Two identical pieces, set back to back, make the hub of a 60 mm mecanum wheel. Design that piece. Datum: wheel centre, axle = z, the joint at z = 0; mm.

- Nine rollers, 12 across in the middle, 9 at the ends and 25.8 long (26.1 over their cores, which stand 0.15 proud at each end), turn on steel pins 2 x 32. Their middles lie on radius 24. Their axes stand at 43° to the axle and wind like a left-hand thread.
- The rollers alone touch the floor.
- A hexagonal drive piece, 7 across flats, passes through from z = -5 to 4.5. A collar 10.6 across clamps the hub at z = -5.
- A cap, 29 across, sits in the outer face between z = 9.6 and 12.8. Its foot, 10.2 across, presses at z = 5.
- Gearbox screw heads begin 18.8 from the wheel's centre.
- Load: 45 N on one roller; 0.08 N m.
- A roller must stay put while the wheel is being closed.
- 20,000 a year; moulds open straight.

If the piece is to fit its own twin, each feature on the joint needs its counterpart at the mirrored angle. Three screw posts face three clearance holes, and two pegs face two holes, all on a 10 mm radius in a 1.8 mm web.

The hub is moulded in ABS. Rollers and pins lie in rooms and pockets open toward the joint, so the mould draws straight. The pockets pinch the 2 mm pins by 0.08 mm, which keeps the rollers standing until the other half arrives. The rollers have 0.4 mm of room round their treads, and 0.25 mm at each end of their cores.

Nine teardrop lobes hold the pin ends. Their heads reach a radius of 25.2 + 4.1 = 29.3 mm, so they clear a hard floor by 0.7 mm. Their tails blend into the dished face, which stands 15.5 mm from the joint and clears the screw heads by 3.3 mm. Behind the face a groove cores out the flange, and a gusset backs each lobe.

The hexagonal socket sits in a boss 5 mm high, where collar and cap clamp it.

CAD program (CadQuery, mm):

```python
"""Left-hand hub half."""

import math
import cadquery as cq

WHEEL_R = 30
ROLLERS, ROLLER_ANGLE = 9, 43
ROLLER_ORBIT, ROLLER_L, ROLLER_END_R = 24, 25.8, 4.5
ROLLER_R = WHEEL_R - ROLLER_ORBIT
ROLLER_GAP = 0.4
ROLLER_PIN, ROLLER_PIN_L, PIN_PLAY = 2, 32, 0.1
PIN_GRIP, GRIP_Z, PIN_MOUTH = 0.08, 9.6, 2.4  # above this height a pocket pinches its pin; below, it widens to its mouth
LEAD_IN = 0.3
HUB_W = 15.5  # half the wheel's width
BARREL_IN, BARREL_OUT = 14.7, 16.7
DISH_Z, DISH_ANGLE, DISH_BLEND = 13.8, 33, 2  # the face dips to the cap
FACE = [(18.2, HUB_W), (20.6, 14.9), (22.6, 13.7), (23.3, 11.8)]  # radius and height, from its crown to its rim
RIM_R, RIM_Z = FACE[-1]
FLANGE_Z, SKIRT_IN, SKIRT_TOP, SKIRT_Z, HUB_FILLET = 13.3, 21.2, 12.2, 6.6, 1  # the groove behind the face
LOBE_R, LOBE_L, LOBE_TAPER, LOBE_BLEND = 4.1, 9, 12, 2.5  # a teardrop: radius of its head, length to its tail, half angle, and its blend into the face
LOBE_ORBIT, LOBE_ANGLE, LOBE_Z = 25.2, 23.5, 10.6  # its head, from the roller's middle; the crests stay 0.7 off the floor
LOBE_SWEEP, LOBE_RISE = 160, 7  # its flank runs to the next roller's end, and climbs toward the face
GUSSET_IN, GUSSET_START, GUSSET_L, GUSSET_SKEW = 1.2, 1, 8, 6  # the gusset under a lobe stands back from its flank behind the head, and meets it at the tail
WEB, HUB_BOSS_D, HUB_BOSS_H, HUB_HEX = 1.8, 10.6, 5, 7
HUB_SCREW_R, HUB_SCREW_ANGLES, HUB_PEG_ANGLES = 10, (30, 150, 270), (60, 240)
HUB_SCREW = 2.2
HUB_POST_D = 4.6
HUB_POST_H = 7
HUB_PEG = 2.4
DRAFT = 1


def polar(radius, angle):
    return radius * math.cos(math.radians(angle)), radius * math.sin(math.radians(angle))


def lean(height, angle=DRAFT):
    """What a drafted wall gives way over this height."""
    return abs(height) * math.tan(math.radians(angle))


def post(diameter, start, end, at=(0, 0), draft=DRAFT):
    """A drafted boss or core pin along z, of this diameter at its start and slimmer at its end."""
    return cq.Solid.makeCone(diameter / 2, diameter / 2 - lean(end - start, draft), abs(end - start),
                             cq.Vector(*at, start), cq.Vector(0, 0, end - start))


def lead_in(diameter, z, way, at=(0, 0), size=LEAD_IN):
    """The chamfer at the mouth of a bore that runs up (1) or down (-1) from this height."""
    return post(diameter + 2 * size, z, z + way * (size + 0.1), at, 45)


ROLLER_PLACE = cq.Location((ROLLER_ORBIT, 0, 0), (1, 0, 0), -ROLLER_ANGLE)
ROLLER_TURNS = [cq.Location((0, 0, 0), (0, 0, 1), k * 360 / ROLLERS) for k in range(ROLLERS)]


def at_each_roller(shape):
    return cq.Workplane().newObject([shape.moved(turn) for turn in ROLLER_TURNS])


def roller_radius(along):
    return ROLLER_R - (ROLLER_R - ROLLER_END_R) * (2 * along / ROLLER_L) ** 2


LOBE_PLACE = cq.Location((*polar(LOBE_ORBIT, LOBE_ANGLE), LOBE_Z), (0, 0, 1), LOBE_SWEEP)  # x runs along the flank, which faces -y


def teardrop():
    """One lobe: its head closes a roller's end, its tail sweeps along the next roller into the face."""
    tail = LOBE_R - polar(LOBE_L, LOBE_TAPER)[1]
    steep = 90 - LOBE_TAPER
    x, y = polar(tail, steep)
    mid_x, mid_y = polar(tail, steep / 2)
    lobe = (
        cq.Workplane("XY")
        .moveTo(-LOBE_R, 0)
        .threePointArc(polar(LOBE_R, (180 + steep) / 2), polar(LOBE_R, steep))
        .lineTo(LOBE_L + x, y)
        .threePointArc((LOBE_L + mid_x, mid_y), (LOBE_L + tail, 0))
        .close()
        .revolve(360, (0, 0, 0), (1, 0, 0))
    )
    place = (
        LOBE_PLACE
        * cq.Location((0, 0, 0), (0, 0, 1), -LOBE_TAPER)
        * cq.Location((0, 0, 0), (0, 1, 0), -LOBE_RISE)
        * cq.Location((0, 0, 0), (1, 0, 0), -90)
    )
    return lobe.val().moved(place)


def gusset():
    """It stands on the skirt under a lobe's flank, and leaves a crease that sweeps up toward the tail."""
    depth = LOBE_Z - SKIRT_Z + 1

    def outline(inset):
        return (
            cq.Sketch()
            .push([(GUSSET_L / 2, LOBE_R / 2)])
            .rect(GUSSET_L - 2 * inset, LOBE_R - 2 * inset)
            .reset()
            .vertices("<Y")
            .fillet(GUSSET_IN - inset)
            .reset()
        )

    foot = outline(lean(depth, 2)).moved(cq.Location((0, 0, -depth)))
    web = cq.Workplane("XY").placeSketch(outline(0), foot).loft()
    return web.val().moved(LOBE_PLACE * cq.Location((GUSSET_START, GUSSET_IN - LOBE_R, 0), (0, 0, 1), -GUSSET_SKEW))


def lobed_body():
    """Barrel and flange before they are cored out: a dished saucer with nine lobes."""
    lip = BARREL_IN + lean(DISH_Z - WEB)
    brim, foot = lip + lean(HUB_W - DISH_Z, 90 - DISH_ANGLE), BARREL_IN - 1.5 * HUB_FILLET
    outline = (
        cq.Workplane("XY")
        .spline(FACE, tangents=[(1, 0), (0, -1)])
        .lineTo(RIM_R - lean(RIM_Z), 0)
        .lineTo(foot, 0)
        .lineTo(foot, WEB)
        .lineTo(BARREL_IN, WEB)
        .lineTo(lip, DISH_Z)
        .lineTo(brim, HUB_W)
        .close()
    )
    section = cq.Sketch().face(outline.val())
    for corner, radius in (((BARREL_IN, WEB, 0), HUB_FILLET), ((lip, DISH_Z, 0), HUB_FILLET), ((brim, HUB_W, 0), DISH_BLEND)):
        section = section.vertices(cq.selectors.NearestToPointSelector(corner)).fillet(radius).reset()
    return (
        cq.Workplane("XZ")
        .placeSketch(section)
        .revolve(360, (0, 0, 0), (0, 1, 0))
        .union(at_each_roller(teardrop()))
        # the seams where lobes meet the saucer; the face's own profile curve lies at y = 0
        .edges()
        .filter(lambda e: e.geomType() not in ("LINE", "CIRCLE") and abs(e.Center().y) > 1e-3)
        .fillet(LOBE_BLEND)
        .union(at_each_roller(gusset()))
    )


def roller_room():
    """The room of one roller under the flange, open toward the wheel's middle."""
    end, flare, depth = ROLLER_L / 2 + ROLLER_GAP, 6, 10
    sections = []
    for along in (-end / 3, end / 3, end):
        r = roller_radius(along) + ROLLER_GAP
        x, y = polar(r, -flare)
        sections.append(
            cq.Workplane("XY", origin=(0, 0, along))
            .moveTo(x, y)
            .threePointArc((0, -r), (-x, y))
            .lineTo(-x - lean(depth, flare), depth)
            .lineTo(x + lean(depth, flare), depth)
            .close()
            .val()
        )
    return cq.Solid.makeLoft(sections).moved(ROLLER_PLACE)


def pin_pocket():
    """The pocket for one end of a roller pin; it opens toward the wheel's middle. Its cheeks grip the pin, so that a roller stands in one half until the other comes."""
    half, end, start = (ROLLER_PIN + PIN_PLAY) / 2, (ROLLER_PIN_L + PIN_PLAY) / 2, ROLLER_L / 2 - 2
    cos, sin = polar(1, ROLLER_ANGLE)
    back, tip, toe = [(s * sin + o * cos, s * cos - o * sin) for s, o in ((start, -half), (end, -half), (end, half))]
    low, seat = SKIRT_Z - 1, (ROLLER_PIN - PIN_GRIP) / 2
    cheek = [(seat - lean(HUB_W - end * cos, 0.6), HUB_W), (seat + lean(end * cos - GRIP_Z, 0.6), GRIP_Z), (PIN_MOUTH / 2, GRIP_Z - 1), (PIN_MOUTH / 2 + lean(GRIP_Z - 1 - low), low)]
    cheeks = (
        cq.Workplane("XZ", origin=(ROLLER_ORBIT, 0, 0))
        .polyline([*cheek[::-1], *[(-x, z) for x, z in cheek]])
        .close()
        .extrude(WHEEL_R, both=True)
    )
    return (
        cq.Workplane("YZ", origin=(ROLLER_ORBIT, 0, 0))
        .polyline([back, (back[0], low), (toe[0] + lean(toe[1] - low, 2), low), toe, tip])
        .close()
        .extrude(2 * half, both=True)
        .intersect(cheeks)
        .val()
    )


def flange_relief():
    """The room round the barrel, and the groove that cores the flange out between barrel and skirt."""
    inner = BARREL_OUT + lean(FLANGE_Z)
    points = [(BARREL_OUT - lean(1), -1), (WHEEL_R, -1), (WHEEL_R, SKIRT_Z), (SKIRT_IN + lean(SKIRT_TOP - SKIRT_Z), SKIRT_Z), (SKIRT_IN, SKIRT_TOP),
              (inner + 2 * HUB_FILLET, FLANGE_Z), (inner, FLANGE_Z)]
    section = (
        cq.Sketch()
        .polygon([*points, points[0]])
        .vertices(cq.selectors.BoxSelector((0, LOBE_Z, -1), (WHEEL_R, HUB_W, 1)))
        .fillet(HUB_FILLET)
        .reset()
    )
    return cq.Workplane("XZ").placeSketch(section).revolve(360, (0, 0, 0), (0, 1, 0))


def hub_web():
    """Two like halves meet at z = 0: each has posts and pegs, and holes for those of the other."""
    web = cq.Workplane("XY").circle(BARREL_IN + HUB_FILLET).extrude(WEB)
    web = web.union(post(HUB_BOSS_D, WEB, HUB_BOSS_H))
    for angle in HUB_SCREW_ANGLES:
        web = (
            web.union(post(HUB_POST_D, WEB, HUB_POST_H, polar(HUB_SCREW_R, angle)))
            .cut(post(0.8 * HUB_SCREW + 0.05, 0, HUB_POST_H, polar(HUB_SCREW_R, angle), 0.5))
            .cut(post(HUB_SCREW + 0.3, 0, WEB, polar(HUB_SCREW_R, -angle)))
        )
    for angle in HUB_PEG_ANGLES:
        web = (
            web.union(post(HUB_PEG, 0, 0.3 - WEB, polar(HUB_SCREW_R, angle), 3))
            .cut(post(HUB_PEG + 0.1, 0, WEB, polar(HUB_SCREW_R, -angle)))
        )
    flats, corners = HUB_HEX + 0.1, 1 / math.cos(math.radians(30))
    socket = (
        cq.Workplane("XY")
        .polygon(6, flats * corners)
        .workplane(offset=HUB_BOSS_H)
        .polygon(6, (flats + 2 * lean(HUB_BOSS_H, 0.6)) * corners)
        .loft()
    )
    return web.cut(socket).cut(lead_in(HUB_HEX, HUB_BOSS_H, -1, size=0.75))


def make_right_hand_hub_half():
    hub = lobed_body().cut(flange_relief())
    room = roller_room()
    for turn in ROLLER_TURNS:
        hub = hub.cut(cq.Workplane(obj=room.moved(turn)))
    return hub.cut(at_each_roller(pin_pocket())).union(hub_web())


right_hand = make_right_hand_hub_half()

result = right_hand.mirror("XZ")
```
